- One sheet of the iron core in a small three-phase thruster motor: 0.2 N m, twelve magnet poles outside the stator, about 915 Hz.
- Datum: the motor's axis.
- Sits on a tube of 7.96 mm with a flat 3.7 mm from the axis, which sets the angle and takes the torque.
- The rotor's inner face turns at radius 10.55 mm. The core gets 0.25 mm of resin over it, and at least 0.25 mm must remain for water.
- Each tooth takes 13 turns of wire, 0.57 mm over the enamel. Insulation is 0.1 mm, and the winding needle then needs a 2 mm slot mouth.
- The whole core is 17.6 mm long.
- The sheets must hold together before winding.
- 196,000 a year.

At 915 Hz thick iron would lose too much to eddy currents, so the core is built from 0.35 mm electrical steel, 49 sheets to a stack. At 196,000 a year a progressive die pays. The strip comes with bonding varnish, which insulates the sheets and joins them when the stack is baked.

Nine teeth suit three phases and twelve poles. The outside is 20 mm; with 0.25 mm of resin over it, 0.3 mm of water gap is left.

Teeth are 2.2 mm wide, which leaves the slots to the copper. Their shoes are 4.4 mm wide and at most 0.7 mm deep. The slot mouth is 2.2 mm bare and 2.0 mm after coating, just what the needle needs; slim shoes also keep the inductance low. The bore has a flat with 0.02 mm for glue, so every sheet drops on at the same angle.

The model, in OpenSCAD:

```openscad
// Stator lamination.

$fn = 360;

TEETH = 9;
TUBE_D = 8;
TUBE_FLAT = 3.7;  // from the axis; it clocks the sheets and takes the torque
STATOR_D = 20;
SHEET = 0.35;
GLUE_GAP = 0.04;
// slim shoes keep the inductance low; coated, a slot opens 2 for the winding needle
YOKE_R = 5.4;
TOOTH_WIDTH = 2.2;
SHOE_R = 9.3;
SHOE_WIDTH = 4.4;

eps = 0.01;

module stator_section() {
    // yoke, with a flat under each tooth
    rotate(90 + 180 / TEETH)
        circle(r = YOKE_R / cos(180 / TEETH), $fn = TEETH);

    // teeth and their shoes
    intersection() {
        circle(d = STATOR_D);
        for (k = [0 : TEETH - 1])
            rotate(90 + 360 / TEETH * k) {
                translate([0, -TOOTH_WIDTH / 2])
                    square([STATOR_D / 2 + 1, TOOTH_WIDTH]);
                translate([SHOE_R, -SHOE_WIDTH / 2])
                    square([STATOR_D / 2 + 1 - SHOE_R, SHOE_WIDTH]);
            }
    }
}

// The base's tube with its flat, and so much play across it.
module tube_section(gap) {
    difference() {
        circle(d = TUBE_D - GLUE_GAP + gap);
        translate([TUBE_FLAT + gap / 2, -TUBE_D / 2])
            square([1, TUBE_D]);
    }
}

module lamination() {
    difference() {
        linear_extrude(SHEET)
            stator_section();
        translate([0, 0, -eps])
            linear_extrude(SHEET + 2 * eps)
                tube_section(GLUE_GAP);
    }
}

lamination();
```
